Fixed half of a split socket for a 40 mm ball. Origin at the ball's centre: z up, x toward the removable half. The split passes through the origin, its normal 25° above x.

On the split, as (y, distance up it):
- M5 screws: (37, 4), (−36, −14), (−30, 4)
- 4 mm dowels, 6 mm deep: (−36, 18), (29, 18)
- half seat: 45 mm round, 8 mm deep, drawn out to a nose of 6 mm radius centred 22 mm out, opposite the neck

The ball's neck, 14 mm thick, points down the split, 16° toward +y, and swings 38° each way.

A plate lies on top at z = 32. At x = −26, M6 screws at y = −21, −5, 11 reach 9.5 mm below it, and 5 mm dowels at y = −36, 26 reach 8 mm. Stay within x = −34.2.

Peak pull: (485, 285, −1,060) N. Three yearly.

The jaw is a 10 mm wall behind the split, hung from a thicker root under the plate. It is milled from aluminium 6061, which cuts quickly, and anodised.

The ball is deeper than the wall, so it bulges through a 38 mm window; the seat rests on the ledge round it. A V with its apex 12 mm above the ball's centre and 38° to each side frees the neck.

The root's top runs from x = −33.9 to −14.9, and about 11 mm of metal at the M6 holes takes the screws' full 9.5 mm. The pull tips the jaw about its back edge: (1,060 x 33.9 − 485 x 32) / 7.9 / 3 gives about 0.9 kN a screw, well under an M6's preload.

The split's dowel holes are reamed to 3.98 mm and grip their pins; the plate's dowels slide. The inside corner's 5.5 mm radius admits a 10 mm cutter.

The model, in CadQuery:

```python
"""Left jaw."""

import math
import cadquery as cq

BALL_RADIUS, BALL_SPREAD = 100, 40  # the balls' centres: radius of their circle, and half the angle within a pair
M5 = (5, 0.8)
M6 = (6, 1)
EDGE = 0.5  # lead-in and edge break
PIN_GRIP = 0.02  # a pin's hole is reamed this much under, which leaves an m6 pin 0.01 to 0.03 tight
PIN_SLIP = 0.03  # and the hole of the piece that it locates this much over
DOWEL_D = 4
BALL_D = 40
WALL_TILT, WALL_T = 25, 10  # jaw and cap meet in a plane that holds the leg's axis
OUTER_LOBE, INNER_LOBE, LOBE_R = (37, 4), (-36, -14), 11  # along that plane, and up it
THROAT_ANGLE, THROAT_APEX, THROAT_SKEW = 38, 12, 16  # the neck's opening, for any mix of strokes: tilt each way, apex, lean in the plane
LINER_D = 45
LINER_T = 8
LINER_TIP = (22, 6)
BALL_WINDOW = 38  # jaw and cap stay clear of the ball
CAP_DOWELS = ((-36, 18), (29, 18))
JAW_DOWEL_HOLE = (DOWEL_D - PIN_GRIP, 6.6)
SOCKET_TOP = 42
SOCKET_SHELF = 32
JAW_CROTCH, SEAM = 30, 0.6
JAW_TRIM = 17
SOCKET_FILLET = 5.5  # inside corners
SHORT_SCREW = (-30, 4)
ROOT_LINE = -26  # the jaw's screws and dowels stand in one row
ROOT_SCREWS, SOCKET_DOWELS = [(ROOT_LINE, y) for y in (-21, -5, 11)], [(ROOT_LINE, y) for y in (-36, 26)]
SOCKET_DOWEL_D = 5


def polar(radius, angle, center=(0, 0)):
    return center[0] + radius * math.cos(math.radians(angle)), center[1] + radius * math.sin(math.radians(angle))


JAW_BACK = BALL_RADIUS * math.sin(math.radians(60 - BALL_SPREAD)) - SEAM / 2
WALL = cq.Plane(origin=(0, 0, 0), xDir=(0, 1, 0), normal=(math.cos(math.radians(WALL_TILT)), 0, math.sin(math.radians(WALL_TILT))))  # where jaw and cap meet
CLAMP_SCREWS = [OUTER_LOBE, INNER_LOBE, SHORT_SCREW]
WALL_DROP = LOBE_R - INNER_LOBE[1]


def drill_point(d):
    return d / 2 / math.tan(math.radians(59))


def drilled(d, depth, lead_in):
    """A blind hole that goes down from z = 0 and ends in the drill's point."""
    outline = [(0, 0), (d / 2 + lead_in, 0), (d / 2, -lead_in), (d / 2, -depth), (0, -depth - drill_point(d))]
    return cq.Workplane("XZ").polyline(outline).close().revolve(360, (0, 0), (0, 1))


THROAT_FLARE = BALL_D * math.tan(math.radians(THROAT_ANGLE))
THROAT = ((0, THROAT_APEX), (-THROAT_FLARE, THROAT_APEX - BALL_D), (THROAT_FLARE, THROAT_APEX - BALL_D))
LINER_PLANE = WALL.rotated((0, 0, THROAT_SKEW))


def on_wall(out, up):
    """(x, z) of a point so far out from the socket's split and so far up it."""
    p = WALL.toWorldCoords((0, up, out))
    return p.x, p.z


def wall_at(out, z):
    """(x, z) where a plane so far out from the split reaches the height z."""
    tilt = math.radians(WALL_TILT)
    return out / math.cos(tilt) - z * math.tan(tilt), z


def jaw_section():
    crotch = on_wall(-WALL_T, JAW_CROTCH)
    heel = (-JAW_BACK, crotch[1] - (JAW_BACK + crotch[0]) * math.tan(math.radians(WALL_TILT)))
    return (
        cq.Workplane("XZ")
        .polyline([(-JAW_BACK, SOCKET_SHELF), heel, crotch, on_wall(-WALL_T, -WALL_DROP - 1), on_wall(0, -WALL_DROP - 1), wall_at(0, SOCKET_SHELF)])
        .close()
        .extrude(BALL_D * 1.5, both=True)
        .edges(cq.selectors.NearestToPointSelector((crotch[0], 0, crotch[1])))
        .fillet(SOCKET_FILLET)
    )


def wall_outline(top=2 * SOCKET_SHELF):
    """A socket's wall seen square: two lobes, and the throat for the ball's neck between them."""
    below = math.degrees(math.atan2(OUTER_LOBE[1] - INNER_LOBE[1], OUTER_LOBE[0] - INNER_LOBE[0])) - 90
    corner = polar(LOBE_R, 90, OUTER_LOBE)
    throat = cq.Workplane(LINER_PLANE).polyline(THROAT).close().extrude(BALL_D, both=True)
    return (
        cq.Workplane(WALL)
        .moveTo(INNER_LOBE[0] - LOBE_R, top)
        .lineTo(INNER_LOBE[0] - LOBE_R, INNER_LOBE[1])
        .threePointArc(polar(LOBE_R, 225, INNER_LOBE), polar(LOBE_R, below, INNER_LOBE))
        .lineTo(*polar(LOBE_R, below, OUTER_LOBE))
        .threePointArc(polar(LOBE_R, 0, OUTER_LOBE), corner)
        .lineTo(OUTER_LOBE[0], top)
        .close()
        .extrude(BALL_D, both=True)
        .edges(cq.selectors.NearestToPointSelector(WALL.toWorldCoords((*corner, 0)).toTuple()))
        .fillet(SOCKET_FILLET)
        .cut(throat)
    )


def liner_pocket():
    """A liner's pocket: a round, drawn out to a point opposite the throat so that it can't turn."""
    tip, tip_r, radius = (0, LINER_TIP[0]), LINER_TIP[1], LINER_D / 2
    slope = math.degrees(math.acos((radius - tip_r) / tip[1]))
    return (
        cq.Workplane(LINER_PLANE)
        .moveTo(*polar(radius, 90 - slope))
        .lineTo(*polar(tip_r, 90 - slope, tip))
        .threePointArc(polar(tip_r, 90, tip), polar(tip_r, 90 + slope, tip))
        .lineTo(*polar(radius, 90 + slope))
        .threePointArc((0, -radius), polar(radius, 90 - slope))
        .close()
        .extrude(LINER_T, both=True)
    )


def socket_half(section, trim):
    """A section, its wall cut to the outline, its top to the plate's, and the liner's pocket."""
    waste = cq.Workplane(origin=(-JAW_BACK, OUTER_LOBE[0], trim)).box(JAW_BACK, LOBE_R, SOCKET_TOP, centered=False)
    window = cq.Workplane(WALL).circle(BALL_WINDOW / 2).extrude(WALL_T + 2, both=True)
    return section.intersect(wall_outline()).cut(waste).cut(liner_pocket()).cut(window)


def make_left_jaw():
    dowel_hole = drilled(*JAW_DOWEL_HOLE, EDGE).val()
    dowel_holes = cq.Workplane(WALL).pushPoints(CAP_DOWELS).eachpoint(lambda loc: dowel_hole.moved(loc), True)
    shelf = cq.Workplane("XY", origin=(0, 0, SOCKET_SHELF))
    return (
        socket_half(jaw_section(), JAW_TRIM)
        .cut(dowel_holes)
        .copyWorkplane(cq.Workplane(WALL))
        .pushPoints(CLAMP_SCREWS)
        .hole(M5[0], WALL_T)
        .copyWorkplane(shelf)
        .pushPoints(ROOT_SCREWS)
        .hole(M6[0], SOCKET_SHELF - 12)
        .copyWorkplane(shelf)
        .pushPoints(SOCKET_DOWELS)
        .cskHole(SOCKET_DOWEL_D + PIN_SLIP, SOCKET_DOWEL_D + 2 * EDGE, 90, SOCKET_SHELF - 12)
    )


result = make_left_jaw()
```
